A camera mount hangs from rubber grommets just outside the edge of an aircraft deck. This part holds two of the grommets and is screwed to the deck.

- Grommets: 40 mm apart, 11 mm outside, with a groove for a 7 mm hole in a 1.5 mm plate. The line through their centres is the datum.
- Deck: two M2 threads 48 mm apart, 7 mm inboard of that line and symmetrical to the grommets. The part stands on 3 mm diameter spacers round the screws.
- Each grommet carries about 4 N downward in a hard landing.
- Low mass; dry outdoor use.
- The customer needs 2,000 a year.

The grommet's groove asks for a 1.5 mm plate, and nothing here needs a bend, so the bracket is routed flat from 7075-T6 sheet.

Two 7 mm eyes, 40 mm apart, take the grommets, with 3 mm of metal at their outer edges. From each eye a lobe runs inboard to a 2.2 mm hole for the deck screw, with at least about 1.3 mm of metal round it.

The grommet hangs 7 mm outside the screw, so it bends the lobe with 4 × 7 = 28 N·mm. Across the screw hole about 5 mm of width is left, and the stress is about 15 MPa.

Between the lobes the inboard edge is cut back to 3 mm from the datum line, which saves mass. A third 2.2 mm hole sits in a small lobe in the middle.

CAD program (build123d, mm):

```python
"""Bracket."""

from build123d import *

M2_CLEAR = 2.2
SHEET = 1.5
POST_PITCH = (68, 40)
BRACKET_EYE_D = 7
BRACKET_R = 6.5
BRACKET_END_HOLE = (24, -7)
BRACKET_MID_HOLE = -4
BRACKET_LOBE_R = 2.6
BRACKET_TIPS = (-11.4, -7.7)  # where the edges of the end and middle lobes would meet
BRACKET_WAIST = (4.5, 12.5, -3)  # from x, to x, y


def round_corners(*corners):
    """Rounds the corners of the open sketch that lie nearest to each (x, y, radius)."""
    for x, y, radius in corners:
        fillet(vertices().sort_by_distance((x, y, 0))[0], radius)


def both_sides(*corners):
    return [(side * x, *rest) for x, *rest in corners for side in (1, -1)]


end, (near, far, waist) = POST_PITCH[1] / 2 + BRACKET_R, BRACKET_WAIST
toe, tip = BRACKET_TIPS
half = [(near, waist), (far, waist), (end, toe), (end, BRACKET_R)]
with BuildPart() as bracket:
    with BuildSketch():
        Polygon((0, tip), *half, *[(-x, y) for x, y in half[::-1]], align=None)
        round_corners((0, tip, BRACKET_LOBE_R), *both_sides((near, waist, BRACKET_LOBE_R), (far, waist, BRACKET_LOBE_R), (end, toe, BRACKET_LOBE_R), (end, BRACKET_R, BRACKET_R)))
        with GridLocations(POST_PITCH[1], 0, 2, 1):
            Circle(BRACKET_EYE_D / 2, mode=Mode.SUBTRACT)
        with Locations((0, BRACKET_MID_HOLE), *both_sides(BRACKET_END_HOLE)):
            Circle(M2_CLEAR / 2, mode=Mode.SUBTRACT)
    extrude(amount=SHEET)

result = bracket.part
```
